- Ties five stand legs to a central hub from below, and holds the post down on that hub.
- Datum: the stand's axis; the plate's top lies on the legs' undersides.
- Legs: 32 mm wide, 72° apart, starting 25 mm from the axis. Each offers M6 threads on its centreline, at 50 and 170 mm.
- Hub: 32 mm high, with its flats against the leg ends.
- Post: two M8 screws pass up through plate and hub, 16 mm each side of the axis, square to one leg.
- Castor stems stand at 250 mm. Their swivelling brake parts rise to 12 mm below the legs at 60 mm from the stem, and to 8.2 mm below at 50 mm.
- Load: up to 330 N upward on one wheel, at most 286 mm from the axis.
- 100 a year, with no dedicated tooling.

The wheel load gives 86 N·m where a leg meets the hub. A 20 × 8 mm arm alone would see 86 N·m / 213 mm³ = 400 MPa and bend. But the leg's top edge presses on the hub, so the arm mostly pulls, with about 2.5 kN. At the inner screw 92 mm² remain, which gives 27 MPa.

So I use a flat star of 8 mm S235: a 54 mm disc with five arms 20 mm wide, and 6 mm radii where they join. It is laser-cut in one outline, then drilled, countersunk and zinc plated.

The arms end at 185 mm. That gives the outer screw its edge and keeps over 6 mm from the swivelling brakes. All screws are countersunk from below, and the M6 heads lie 0.5 mm deep, so nothing hangs under the stand.

The part in OpenSCAD (millimetres):

```openscad
// Star plate. Ties the legs to the hub from below. z = 0 is its underside; its top, at z = 8, lies on the legs

$fn = 96;
eps = 0.01;

CLEAR = [[2.5, 2.9], [3, 3.4], [4, 4.5], [5, 5.5], [6, 6.6], [8, 9]];
COUNTERSINK = 2.24;  // ISO 10642 head, times the thread
PROFILE = 32;
LEGS = 5;
// the arms end short of the swivelling brake pedals
STAR_T = 8;
STAR_ARM = 20;
STAR_R = 185;
STAR_DISC = 54;
STAR_ROOT_R = 6;
STAR_SCREWS = [50, 170];
STAR_SUNK = 0.5;
POST_CORES = [[0, -PROFILE / 2], [0, PROFILE / 2]];

module star_outline() {
    offset(r = -STAR_ROOT_R) offset(delta = STAR_ROOT_R)
        union() {
            circle(d = STAR_DISC);
            for (k = [0 : LEGS - 1])
                rotate(360 * k / LEGS)
                    hull()
                        for (x = [STAR_ARM / 2, STAR_R - STAR_ARM / 2])
                            translate([x, 0]) circle(d = STAR_ARM);
        }
}

// A through hole with a 90 degree countersink in the underside
module countersunk_hole(d, sink) {
    translate([0, 0, -eps]) {
        cylinder(h = STAR_T + 2 * eps, d = lookup(d, CLEAR));
        cylinder(h = sink / 2 + eps, r1 = sink / 2 + eps, r2 = 0);
    }
}

STAR_HOLES = [for (k = [0 : LEGS - 1], r = STAR_SCREWS)
    [r * cos(360 * k / LEGS), r * sin(360 * k / LEGS)]];
STAR_SINKS = [
    [6, STAR_HOLES, COUNTERSINK * 6 + 2 * STAR_SUNK],
    [8, POST_CORES, COUNTERSINK * 8]
];

difference() {
    linear_extrude(STAR_T) star_outline();
    for (s = STAR_SINKS, p = s[1])
        translate(p) countersunk_hole(s[0], s[2]);
}
```
